The elbow of a robot arm needs a hollow corner piece between the elbow joint's output and the forearm tube. We build 3,000 a year. Peak joint torque is 207 N m.

Datum: the joint's axis and the plane of its coupling face, Ø119. The joint enters with a spigot Ø112.92 × 5. Twelve M4 screws on Ø100 must thread in, in two groups of six at 20° steps, each group centred square to the forearm. They reach 7.5 mm past the spigot's face. An M2.5 screw with a head 2.5 mm high passes radially into the spigot, 2.5 mm below the face, on the side away from the forearm. The spigot's thread for it is 5.5 mm deep.

The forearm's axis lies 46.5 mm beyond the coupling face, square to the joint's axis. The tube starts 65 mm from that axis. It is Ø76 outside, bored Ø70 for 36 mm, with a Ø5 cross hole 12 mm from its end, on the side square to the bend's plane. Two pairs of wires pass from the joint's centre into the tube. The outside should be smooth, as people work near it.

A hollow corner that changes from Ø119 to Ø76 cannot be cored with steel slides, and welding one up would leave seams to dress. It is gravity cast in A356 round a sand core, then machined only at its two ends.

The skin blends through round sections with a 4.5 mm wall, so the casting itself has nothing to catch a sleeve. The M2.5 screw's head would catch one: the wall round the spigot is 3 mm thick, too thin to sink it, and on a spot face 0.3 mm deep it stands 2.2 mm proud. The joint's designer is therefore asked for an M2.5 × 8 set screw in its place, held by thread-locker, as it has no head to tighten. That ends level with the spot face, with 2.7 mm in the casting's wall and 5.3 mm in the spigot's thread. At the coupling the core leaves a ring 19 mm deep with a Ø88 mouth. Below the 5 mm recess that gives 14 mm of metal for M4 threads 9.2 mm deep.

At the other end a Ø69.8 plug enters the tube by 35 mm, with 0.1 mm all round for adhesive, and a cross pin locks it. The plug's Ø61 bore leaves the wires plenty of room and a wall of 4.4 mm. At 207 N m this section sees 15 MPa. Even three times that at the pin hole, 45 MPa, is modest for A356.

The part in CadQuery (millimetres):

```python
"""Forearm bend."""

from math import cos, radians, sin
import cadquery as cq

FOREARM_OFFSET = 121.5
EDGE, LEAD_IN = 0.3, 0.5
BOND = 0.1
PITCH = 0.7
RUN_OUT = 2  # pitches of core hole under a blind thread
PORT_D = 119
PORT_Z = 75
SPIGOT_D = 113
COUPLING_PCD = 100
COUPLING_SCREW = 4
COUPLING_LENGTH = 14
COUPLING_GROUP = 6  # screws in each of the two groups
COUPLING_STEP = 20
RECESS = 5
FLANGE_BACK = 1
LOCATING_HOLE = 2.6
SPOT_D = 5.2
SPOT_DEPTH = 0.3  # an M2.5 x 8 set screw ends level with the spot face
SPOT_REACH = 6


def polar(radius, angle):
    return radius * cos(radians(angle)), radius * sin(radians(angle))


group = [90 + COUPLING_STEP * (k - (COUPLING_GROUP - 1) / 2) for k in range(COUPLING_GROUP)]
COUPLING_ANGLES = group + [a + 180 for a in group]
COUPLING_HOLES = [polar(COUPLING_PCD / 2, a) for a in COUPLING_ANGLES]
COUPLING_THREAD = COUPLING_LENGTH - RECESS - FLANGE_BACK + 1.2

TUBE_PIN_D = 5
TUBE_PIN_LENGTH = 8
TUBE_PIN_Z = 12
FORE_TUBE_D = 76
FORE_WALL = 3
FORE_LAP = 35
FORE_PLUG_D = FORE_TUBE_D - 2 * FORE_WALL - 2 * BOND
FORE_Z = PORT_Z - FOREARM_OFFSET
BEND_X, BEND_WALL, BEND_RING_H, BEND_MOUTH_D = 65, 4.5, 19, 88
BEND_BORE = FORE_TUBE_D - 2 * (FORE_WALL + BEND_WALL)
BEND_ROWS = [  # round sections, each from the throat (x, z) across to the back (x, z)
    (PORT_D / 2, 0, -PORT_D / 2, 0),
    (60, -3.3, -52, -34),
    (61, -6, -25, -63),
    (63, -7.9, 17, -80),
    (BEND_X, FORE_Z + FORE_TUBE_D / 2, BEND_X, FORE_Z - FORE_TUBE_D / 2),
]


def bend_loft(wall):
    """The bend's outside, drawn in by a wall."""
    sections = []
    for x0, z0, x1, z1 in BEND_ROWS:
        across = cq.Vector(x0 - x1, 0, z0 - z1)
        plane = cq.Plane(
            origin=((x0 + x1) / 2, 0, (z0 + z1) / 2),
            xDir=across,
            normal=(across.z, 0, -across.x),
        )
        sections.append(cq.Workplane(plane).circle(across.Length / 2 - wall).val())
    return cq.Workplane(obj=cq.Solid.makeLoft(sections))


def bend_core():
    """The sand core; it leaves a thick ring for the coupling screws."""
    size = 200
    room = cq.Workplane("XY").box(size, size, size).translate(
        (BEND_X - BEND_WALL - size / 2, 0, -BEND_RING_H - size / 2)
    )
    mouth = (
        cq.Workplane("XZ")
        .polyline([
            (0, 5),
            (BEND_MOUTH_D / 2, 5),
            (BEND_MOUTH_D / 2, -BEND_RING_H + 3),
            (BEND_MOUTH_D / 2 - 10, -BEND_RING_H - 10),
            (0, -BEND_RING_H - 10),
        ])
        .close()
        .revolve(360, (0, 0), (0, 1))
    )
    bore = (
        cq.Workplane("YZ", origin=(BEND_X - 10, 0, FORE_Z))
        .circle(BEND_BORE / 2)
        .extrude(FORE_LAP + 15)
    )
    return bend_loft(BEND_WALL).intersect(room).union(mouth).union(bore)


plug = (
    cq.Workplane("YZ", origin=(BEND_X, 0, FORE_Z))
    .circle(FORE_PLUG_D / 2)
    .extrude(FORE_LAP)
    .faces(">X")
    .chamfer(LEAD_IN)
)
part = bend_loft(0).union(plug).cut(bend_core())

# The female half of a coupling: recess, screw circle and locating hole
recess = (
    cq.Workplane("XZ")
    .polyline([
        (0, 0),
        (SPIGOT_D / 2 + EDGE, 0),
        (SPIGOT_D / 2, -EDGE),
        (SPIGOT_D / 2, -RECESS),
        (0, -RECESS),
    ])
    .close()
    .revolve(360, (0, 0), (0, 1))
)
part = part.cut(recess)

# Blind threads, with their core holes
screws = cq.Workplane("XY", origin=(0, 0, -RECESS)).pushPoints(COUPLING_HOLES)
threads = screws.circle(COUPLING_SCREW / 2).extrude(-COUPLING_THREAD)
screws = cq.Workplane("XY", origin=(0, 0, -RECESS)).pushPoints(COUPLING_HOLES)
core_holes = screws.circle((COUPLING_SCREW - PITCH) / 2).extrude(-(COUPLING_THREAD + RUN_OUT * PITCH))
part = part.cut(threads).cut(core_holes)

# The spot face of the radial screw that clocks a coupling
locating_face = (-PORT_D / 2 + SPOT_DEPTH, 0, -RECESS / 2)
spot = cq.Workplane("YZ", origin=locating_face).circle(SPOT_D / 2).extrude(-SPOT_REACH)
locating_hole = cq.Workplane("YZ", origin=locating_face).circle(LOCATING_HOLE / 2).extrude(RECESS)
part = part.cut(spot).cut(locating_hole)

# Where a cross pin enters an arm's tube
pin_hole = (
    cq.Workplane("XZ", origin=(BEND_X + TUBE_PIN_Z, -FORE_TUBE_D / 2, FORE_Z))
    .circle(TUBE_PIN_D / 2)
    .extrude(-(TUBE_PIN_LENGTH + 2))
)
part = part.cut(pin_hole)

result = part
```
